The nose of our indoor robot has a shallow recess that needs a cover which lets air and light through. Behind it are a gas sampler with a small fan and a light bar.

The recess is 92 mm high and 8 mm deep. Its floor has a middle flat 147 mm wide, then a flat on each side that turns back by 22.3 degrees and runs 76 mm. The floor is mostly open and has four M4 threads, two on each side flat, 57.4 mm from the bend and 36.5 mm above and below mid-height. Nothing may stand out of the recess, screw heads included.

The light bar is 130 mm long, 21.6 mm high and weighs 35 g. It has no holes, and hangs on the back of this cover, centred 3.25 mm above mid-height. Fingers should stay out. We build 60 a year.

One bent sheet can lie on all three flats, so I use 1.52 mm aluminium, cut by laser, bent twice and powder coated blue. Its face lies 6.5 mm inside the recess. An M4 cap head with its washer takes 4.8 mm and stays below the edge. At 84 mm high it leaves 4 mm above and below.

There are 185 slots of 11.5 × 4.4 mm in ten staggered rows, about 35 % of the area. The light bar covers 25 of them from behind, which leaves 31 % at most for air. They are too narrow for a finger. Rows are 6.5 mm apart, which leaves 2.1 mm of metal between them.

The slots' pitch divides the half width of the middle flat by five. In every second row a slot then lies centrally across each bend; in the others I shift the nearest slots to keep 2.2 mm away from it.

The same rows hold the light bar. Slots four rows apart leave 21.6 mm between their edges, just the bar's height, so cable ties go through them and round it.

The part in build123d (millimetres):

```python
"""Grille, drawn where it sits on the robot: x = 0 is its middle and its front faces -Y.
The floor of the recess's middle flat is at y = -289, and the recess's mid-height at z = 249."""

from functools import cache
from math import atan2, cos, radians, sin, tan
from build123d import *

SKIN, SHEET, PLATE = 1.52, 2.28, 3.04  # sheet gauges: covers, chassis boxes, deck and trays
BEND_R = {SKIN: 1.6, SHEET: 2.5, PLATE: 4}  # inside radius of every bend, by gauge
SEAM = 0.2  # gap of a welded seam
CLEAR = {2.5: 2.9, 3: 3.4, 4: 4.5, 5: 5.5, 6: 6.6}  # ISO 273
FRONT_Y = -297
SIDE_X = 205
FRONT_PLAN = [(75, FRONT_Y), (171.5, -257.5), (SIDE_X, -213.5)]
RECESS_DEPTH = 8
GRILLE_Z = (207, 291)
GRILLE_RUN = 72
GRILLE_SCREW = (59, 36.5)
SLOT, SLOT_ROWS, SLOT_RISE, SLOTS_TO_BEND = (11.5, 4.4), 10, 6.5, 5
X, Y, Z = Vector(1, 0, 0), Vector(0, 1, 0), Vector(0, 0, 1)
SIDES = (1, -1)
DOWN = (Align.CENTER, Align.CENTER, Align.MAX)
CUT = Mode.SUBTRACT


def seat(x, y, z, out=Z):
    """Where a screw's head bears; the shank points against out."""
    out = Vector(out)
    return Plane((x, y, z), x_dir=X if abs(out.Z) > 0.99 else Z.cross(out), z_dir=out).location


def sunk(seats, depth):
    return [s * Pos(0, 0, -depth) for s in seats]


def both(half):
    """An outline from its half on +x."""
    return [*half, *[(-p[0], *p[1:]) for p in reversed(half)]]


def drill(seats, d, depth, start=0):
    with Locations(*sunk(seats, start)):
        Cylinder(d / 2, depth, align=DOWN, mode=CUT)


def wall(plan, low, high):
    """Upright faces along a line in plan, for fold."""
    return [[(*a, low), (*b, low), (*b, high), (*a, high)] for a, b in zip(plan, plan[1:])]


def fold(t, inside, *faces):
    """Adds a bent sheet of gauge t. Each face lists the corners of one flat, as if the bends were sharp; a fourth number rounds a corner.
    The metal of the first lies toward inside. Each later one is bent from the first earlier one along whose edge it runs, with
    reliefs where that edge goes on; where it meets another one, it stops short by a seam."""
    r = BEND_R[t]
    rims = [[Vector(p[:3]) for p in face] for face in faces]
    sides = lambda rim: list(zip(rim, rim[1:] + rim[:1]))
    normal = lambda rim: sum((a.cross(b) for a, b in sides(rim)), Vector()).normalized()
    patch = lambda a, along, inward, lo, hi, depth: Face(Wire.make_polygon([a + along * s + inward * w for s, w in ((lo, -0.01), (hi, -0.01), (hi, depth), (lo, depth))]))
    if normal(rims[0]).dot(Vector(inside)) > 0:
        rims[0].reverse()
    trims, bends = [[] for _ in faces], []
    for j in range(1, len(rims)):
        for i in range(j):
            for a, b in sides(rims[i]):
                along = (b - a).normalized()
                for c, d in sides(rims[j]):
                    ends = [(p - a).dot(along) for p in (c, d)]
                    lo, hi = max(min(ends), 0), min(max(ends), (b - a).length)
                    if hi - lo < 1 or any((p - a).cross(along).length > 0.01 for p in (c, d)):
                        continue
                    first = not bends or bends[-1][1] != j
                    if first and ends[0] < ends[1]:
                        rims[j] = rims[j][::-1]
                    n, m = normal(rims[i]), normal(rims[j])
                    angle, into = n.get_angle(m), (n.cross(along), along.cross(m))
                    if not first:
                        trims[j].append(patch(a, along, into[1], lo - 2 * t, hi + 2 * t, t * sin(radians(angle)) + SEAM))
                        continue
                    radius = r + t if into[1].dot(n) < 0 else -r
                    back = abs(radius) * tan(radians(angle / 2))
                    for k, inward, limits in ((i, into[0], (0, (b - a).length)), (j, into[1], sorted(ends))):
                        runs_on = lo - limits[0] > 2 * t, limits[1] - hi > 2 * t
                        trims[k].append(patch(a, along, inward, lo - (t if runs_on[0] else 3 * t), hi + (t if runs_on[1] else 3 * t), back))
                        trims[k] += [patch(a, along, inward, s, s + 1.5 * t, back + t) for s, on in zip((lo - 1.5 * t, hi), runs_on) if on]
                    bends.append((i, j, a, along, into, back, radius, angle, lo, hi))
    flats = []
    for face, rim, cuts in zip(faces, rims, trims):
        flat = Face(Wire.make_polygon(rim))
        for p in (p for p in face if len(p) > 3):
            flat = flat.fillet_2d(p[3], [flat.vertices().sort_by_distance(p[:3])[0]])
        flats.append(max(flat.cut(*cuts).faces(), key=lambda f: f.area) if cuts else flat)
    solids = [Solid.extrude(flat, normal(rim) * -t) for flat, rim in zip(flats, rims)]
    for i, j, a, along, into, back, radius, angle, lo, hi in bends:
        for k, inward in zip((i, j), into):
            on = [(Vector(v) - a).dot(along) for v in flats[k].vertices() if (Vector(v) - a - inward * back).cross(along).length < 0.01]
            lo, hi = max(lo, min(on)), min(hi, max(on))
        n, root = normal(rims[i]), a + into[0] * back
        strip = Face(Wire.make_polygon([root + along * s - n * w for s, w in ((lo, 0), (hi, 0), (hi, t), (lo, t))]))
        solids.append(Solid.revolve(strip, angle, Axis(root - n * radius, along if radius > 0 else -along)))
    add(solids)


def facet(a, b, z=0):
    """The upright plane through a and b in plan: x runs from a to b, y up, z outward."""
    along = Vector(b[0] - a[0], b[1] - a[1]).normalized()
    return Plane((*a, z), x_dir=along, z_dir=along.cross(Z))


def on(plane, x, y, out=0):
    return tuple(plane.from_local_coords((x, y, out)))


def opposite(place):
    """The same seat on the other side of the robot."""
    p, n = place.position, Plane(place).z_dir
    return seat(-p.X, p.Y, p.Z, (-n.X, n.Y, n.Z))


def pair(seats):
    return [*seats, *map(opposite, seats)]


GRILLE_FACET = facet(*FRONT_PLAN[:2])
FACET_TURN = atan2(GRILLE_FACET.x_dir.Y, GRILLE_FACET.x_dir.X)
GRILLE_MID = sum(GRILLE_Z) / 2
GRILLE_DEPTH = RECESS_DEPTH - SKIN
GRILLE_SCREWS = pair([seat(*on(GRILLE_FACET, GRILLE_SCREW[0], GRILLE_MID + s * GRILLE_SCREW[1], -GRILLE_DEPTH), GRILLE_FACET.z_dir) for s in SIDES])


def recess_line(depth, run):
    """The nose's three front facets in plan, so far behind the wall, out to run along the slanted ones."""
    return both([on(GRILLE_FACET, run, 0, -depth)[:2], on(GRILLE_FACET, depth * tan(FACET_TURN / 2), 0, -depth)[:2]])


GRILLE_BEND = recess_line(GRILLE_DEPTH, GRILLE_RUN)[1]
SLOT_PITCH = GRILLE_BEND[0] / SLOTS_TO_BEND
SLOT_HEIGHTS = [GRILLE_MID + ((SLOT_ROWS - 1) / 2 - row) * SLOT_RISE for row in range(SLOT_ROWS)]


@cache
def make_grille():
    line = recess_line(GRILLE_DEPTH, GRILLE_RUN)
    wing = lambda a, b: [(*a, GRILLE_Z[0]), (*b, GRILLE_Z[0], 5), (*b, GRILLE_Z[1], 5), (*a, GRILLE_Z[1])]
    slots = []
    for row, z in enumerate(SLOT_HEIGHTS):
        for k in range(10 - row % 2):
            past = k + row % 2 / 2 - SLOTS_TO_BEND
            past *= 1.08 if abs(past) < 1 else 1  # the slots beside a bend keep clear of it
            angle = FACET_TURN * ((past > 0) + (past >= 0)) / 2
            place = seat(GRILLE_BEND[0] + past * SLOT_PITCH * cos(angle), GRILLE_BEND[1] + past * SLOT_PITCH * sin(angle), z, (sin(angle), -cos(angle), 0))
            slots += pair([place]) if k or row % 2 else [place]
    with BuildPart() as part:
        fold(SKIN, Y, *wall(line[1:3], *GRILLE_Z), wing(line[1], line[0]), wing(line[2], line[3]))
        with BuildSketch(mode=Mode.PRIVATE) as slot:
            SlotOverall(*SLOT)
        punch = extrude(slot.sketch, 3 * SKIN, both=True, mode=Mode.PRIVATE)
        with Locations(*slots):
            add(punch, mode=CUT)
        drill(GRILLE_SCREWS, CLEAR[4], SKIN)
    return part.part


result = make_grille()
```
